We need the fork that ties a tailgate link to its crank, 5,000 a year. Take the crank pin's axis as datum.

- **Crank:** a plate 16 mm thick on a 15.7 mm clevis pin. Its heel sweeps 60 mm from the datum towards the link. The pin offers 42 mm between its head and its cotter.
- **Stud:** 15.875 mm diameter, on the link's axis, with a 5/8-18 right-hand thread. Its end lies 74 mm from the datum. The thread runs out at 130.4 mm and must seat there. The first 25 mm of the stud must lie bare inside the fork.
- **Weld:** laid by hand, without preheat, from one open side. It joins the bare end to the fork on both sides and needs a groove nearly 4 mm wide, 4 mm above the axis.

The link pulls 15.6 kN, must not break below 56 kN, and sometimes pushes 3 kN. It lives in mud and spray.

Welding without preheat calls for a low-carbon steel, so this is S355. At 5,000 a year it is drop forged with the fork flat in the die, then machined only at the boss and ears.

The fork's root is 99 mm from the pin, which leaves 25 mm of stud bare. The boss ends at 132 mm, where a 90° countersink seats the thread's run-out. About 31 mm of thread is engaged, in a boss 27 mm across.

The arms are 7 mm thick at the parting, 23 mm high and 20.5 mm apart inside. With their draft they leave a 3.9 mm groove beside the stud at the weld's root.

The ears are milled to a 17.5 mm gap, 1.5 mm more than the crank, and to 34.9 mm overall. They are 30.2 mm across and drilled in line at 15.875 mm. Tear-out at 56 kN shears 4 × 7.2 × 8.7 = 250 mm² at 224 MPa, below the 280 MPa or so that S355 stands.

The part in CadQuery (millimetres):

```python
"""Yoke. The boss faced and tapped, the ears milled and drilled."""

from math import radians, tan
import cadquery as cq

ROD_D = 15.875
HOLE_BREAK = 0.4
DRAFT = 5
DRAFT_IN = 7
BLEND_R = 3
END_STOCK = 1.5
STUD_PROUD = 25  # into the fork, as a bed for the weld
YOKE_L, YOKE_BOSS_D, YOKE_BOSS_L, YOKE_MOUTH_D, YOKE_RIM_R = 132, 27, 33, 19, 3
EAR_D, EAR_GAP, EAR_SPAN, EAR_HOLE = 30.2, 17.5, 34.9, 15.875
EAR_STOCK, EAR_EDGE_R, EAR_BLEND_R = 2, 1.5, 2.5
FORK_W, FORK_R, FORK_ROOT_T = 34.5, 12, 7.5
ARM_T, ARM_H, ARM_CROWN, ARM_R = 7, 23, 2.5, 1.2
ROOT_X = YOKE_L - YOKE_BOSS_L


def off_parting(edge):
    return edge.Center().z > 0.1


def blend(body, other, radius):
    """Join two bodies and round the edges where they meet, except at the parting."""

    def shared(edge):
        middle = cq.Vertex.makeVertex(*edge.positionAt(0.5).toTuple())
        return off_parting(edge) and all(middle.distance(b.val()) < 0.01 for b in (body, other))

    return body.union(other).edges().filter(shared).fillet(radius)


def half_boss(diameter, start, end, radius):
    """The upper half of a forged boss along X: both ends lean back from the parting, and its edges are rounded."""
    side = (
        cq.Workplane("XZ")
        .polyline([
            (start, 0),
            (end, 0),
            (end - diameter * tan(radians(DRAFT)), diameter),
            (start + diameter * tan(radians(DRAFT_IN)), diameter),
        ])
        .close()
        .extrude(diameter, both=True)
    )
    boss = cq.Workplane("YZ").circle(diameter / 2).extrude(end).intersect(side)
    return boss.edges().filter(off_parting).fillet(radius)


def half_fork():
    """The upper half of a U of round-backed arms on a round boss, without the ears."""
    inner, outer, back = FORK_W / 2 - ARM_T, FORK_W / 2, ROOT_X + FORK_ROOT_T
    crown_end = (outer - ARM_CROWN, ARM_H / 2)
    crown = cq.Edge.makeTangentArc(
        cq.Vector(outer, 0, 0), cq.Vector(-tan(radians(DRAFT)), 1, 0), cq.Vector(*crown_end, 0)
    )
    section = (
        cq.Sketch()
        .edge(crown)
        .segment(crown_end, (inner + ARM_H / 2 * tan(radians(DRAFT_IN)), ARM_H / 2))
        .segment((inner, 0))
        .close()
        .assemble()
        .vertices(">Y")
        .fillet(ARM_R)
        .reset()
    )
    path = (
        cq.Workplane("XY")
        .moveTo(0, outer)
        .lineTo(back - FORK_R, outer)
        .tangentArcPoint((FORK_R, -FORK_R))
        .lineTo(back, FORK_R - outer)
        .tangentArcPoint((-FORK_R, -FORK_R))
        .lineTo(0, -outer)
    )
    arms = cq.Workplane("YZ").placeSketch(section).sweep(path)
    return blend(arms, half_boss(YOKE_BOSS_D, ROOT_X, YOKE_L + END_STOCK, YOKE_RIM_R), BLEND_R)


def yoke_forging():
    """With the ears, which have draft and stock on their four faces."""
    ears = (
        cq.Workplane("XY")
        .moveTo(0, (EAR_SPAN + EAR_GAP) / 4)
        .rect(2 * EAR_D, (EAR_SPAN - EAR_GAP) / 2 + 2 * EAR_STOCK)
        .extrude(EAR_D, taper=DRAFT)
        .intersect(cq.Workplane("ZX").circle(EAR_D / 2).extrude(EAR_SPAN))
        .edges("not %LINE")
        .fillet(EAR_EDGE_R)
        .mirror("XZ", union=True)
    )
    return blend(ears, half_fork(), EAR_BLEND_R).mirror("XY", union=True)


result = (
    yoke_forging()
    .intersect(cq.Workplane("XY").box(2 * YOKE_L, EAR_SPAN, 2 * EAR_D))
    .cut(cq.Workplane("XY").box(2 * EAR_D, EAR_GAP, 2 * EAR_D))
    # chamfered under the pin's head
    .copyWorkplane(cq.Workplane("ZX", origin=(0, EAR_SPAN / 2, 0)))
    .cskHole(EAR_HOLE, EAR_HOLE + 2 * HOLE_BREAK, 90, depth=EAR_SPAN)
    .copyWorkplane(cq.Workplane("YZ", origin=(YOKE_L, 0, 0)))
    .cskHole(ROD_D, YOKE_MOUTH_D, 90, depth=YOKE_BOSS_L + STUD_PROUD)
)
```
